Each motor of a drone sits on a round pod with its speed controller inside. This part closes the pod from below and carries the controller.
- It lies in a recess 70.0 mm across and 1.0 mm deep, and may not stand proud of it.
- Three M3 threads in the pod, on a radius of 31 mm and 120 degrees apart, the first on the arm's line.
- The controller, 50 x 34 x 12 mm and 45 g, lies in the middle with its long side along the arm. It is stuck on by a thermal pad of 46 x 30 mm and gives off about 8 W in hover.
- Cooling air must get in, and rain must run out, without touching the controller.
- It must come off for service. 480 are needed a year.

The cover is also the controller's heat sink, so it is metal: a flat disc of 1 mm 5052 aluminium, which fills the recess flush. Laser cutting makes it in one pass with no bend and no tool, and black anodising helps it shed heat.

At 69.6 mm across it has 0.2 mm of play all round, so it drops in after anodising and can be lifted out again. Three 3.4 mm holes take M3 button-head screws. They leave 2.1 mm of metal to the rim.

Two 6 mm holes let air in and water out. They lie 25 mm to either side of the arm's line, where the controller is only 17 mm wide from the middle. That leaves 5 mm between hole and controller, so drops pass it by.

The part in build123d (millimetres):

```python
"""Pod cover."""

from math import cos, radians, sin
from build123d import *

M3_CLEAR = 3.4
COVER_D = 69.6
COVER_T = 1
COVER_R = 31
DRAIN_Y, DRAIN_D = 25, 6  # air in and rain out
COVER_SCREWS = [(COVER_R * cos(radians(a)), COVER_R * sin(radians(a))) for a in (0, 120, 240)]
LOW = (Align.CENTER, Align.CENTER, Align.MIN)

with BuildPart() as cover:
    Cylinder(COVER_D / 2, COVER_T, align=LOW)
    with Locations(*COVER_SCREWS):
        Hole(M3_CLEAR / 2)
    with GridLocations(0, 2 * DRAIN_Y, 1, 2):
        Hole(DRAIN_D / 2)

result = cover.part
```
